- The owner turns it a quarter turn with two fingers to open a quadcopter's battery door; it carries the latch's cam.
- Datum: its seat in the door, at the bottom of a round dish 12 mm across there and 17 mm at the door's surface, 1.1 mm higher.
- Door: 5.2 mm hole, 1.5 mm thick.
- Below the door, a brake O-ring (5 mm bore, 1.5 mm cord) fills the space from -1.5 to -2.7 mm.
- Cam: from -2.7 to -4.9 mm, with a 5 mm hole that has two flats 3.75 mm apart. A 1.7 x 5 mm tapping screw and a washer hold it from below, without play.
- Torque: 0.18 N m against the cam's stop.
- Height: at most 6 mm above the seat.
- 100,000 a year; outdoors, dry.

The knob needs a grip, a bearing and a drive for the cam in one small piece, so it is moulded in ABS, parted round its disc.

A 9 mm disc, 2 mm thick, sits in the dish and leaves room for fingertips. Across it stands a grip 8.6 mm long and 3 mm wide at its foot. The top is 4.8 mm above the seat, with its edges rounded by 0.6 mm.

The stem is 5 mm across, 0.1 mm clear of the hole on each side, and also carries the O-ring. Below that it has two flats, 3.6 mm apart, for the cam. This is the weakest section: 0.18 N m gives about 180 / (0.21 x 4.84 x 3.6²) = 14 MPa in torsion.

The flats end 0.2 mm short of the cam's lower face, so the screw clamps the cam against the stem's shoulder before the washer can touch the stem. A 1.3 mm pilot takes the screw.

CAD program (OpenSCAD, mm):

```openscad
// Latch knob, grip up, on the z axis. Heights are the quadcopter's: the seat, the brief's datum, is at z = 99.9.

$fn = 96;
eps = 0.01;

pin_draft = 0.6;
small_pilot_d = 1.3;
latch_seat_z = 99.9;
latch_pad_z = 98.4;
knob_d = 9;
knob_top_z = 104.7;
stem_d = 5;
stem_flats = 3.6;
ring_gap = 1.2;
cam_t = 2.2;
cam_z = latch_pad_z - ring_gap - cam_t;

disc_t = 2;
grip_w = 3;
grip_draft = 4;
grip_fillet = 0.6;

// A core pin that is d across at its tip and grows toward its root, below.
module post(d, tip_z, root_z, draft = pin_draft) {
    length = tip_z - root_z;
    translate([0, 0, root_z])
        cylinder(h = length, r1 = d / 2 + length * tan(draft), r2 = d / 2);
}

// One round end of the grip: drafted side, rounded top edge.
module grip_end(r, h) {
    arc_z = h - grip_fillet;
    arc_x = r - arc_z * tan(grip_draft) - grip_fillet / cos(grip_draft);
    steps = 16;
    rotate_extrude()
        polygon(concat(
            [[0, -eps], [r, -eps], [r, 0]],
            [for (i = [0 : steps])
                let (a = grip_draft + (90 - grip_draft) * i / steps)
                [arc_x + grip_fillet * cos(a), arc_z + grip_fillet * sin(a)]],
            [[0, h]]
        ));
}

module grip() {
    length = knob_d - 0.4;
    hull()
        for (side = [-1, 1])
            translate([side * (length - grip_w) / 2, 0, latch_seat_z + disc_t])
                grip_end(grip_w / 2, knob_top_z - latch_seat_z - disc_t);
}

difference() {
    union() {
        translate([0, 0, latch_seat_z])
            cylinder(h = disc_t, d = knob_d);
        grip();

        // Round stem
        translate([0, 0, cam_z + cam_t])
            cylinder(h = latch_seat_z - cam_z - cam_t + eps, d = stem_d);

        // Flats that drive the cam
        translate([0, 0, cam_z + 0.2])
            linear_extrude(cam_t - 0.2 + eps)
                intersection() {
                    circle(r = stem_d / 2 - 0.08);
                    square([stem_d, stem_flats], center = true);
                }
    }
    post(small_pilot_d, cam_z + 6, cam_z);
}
```
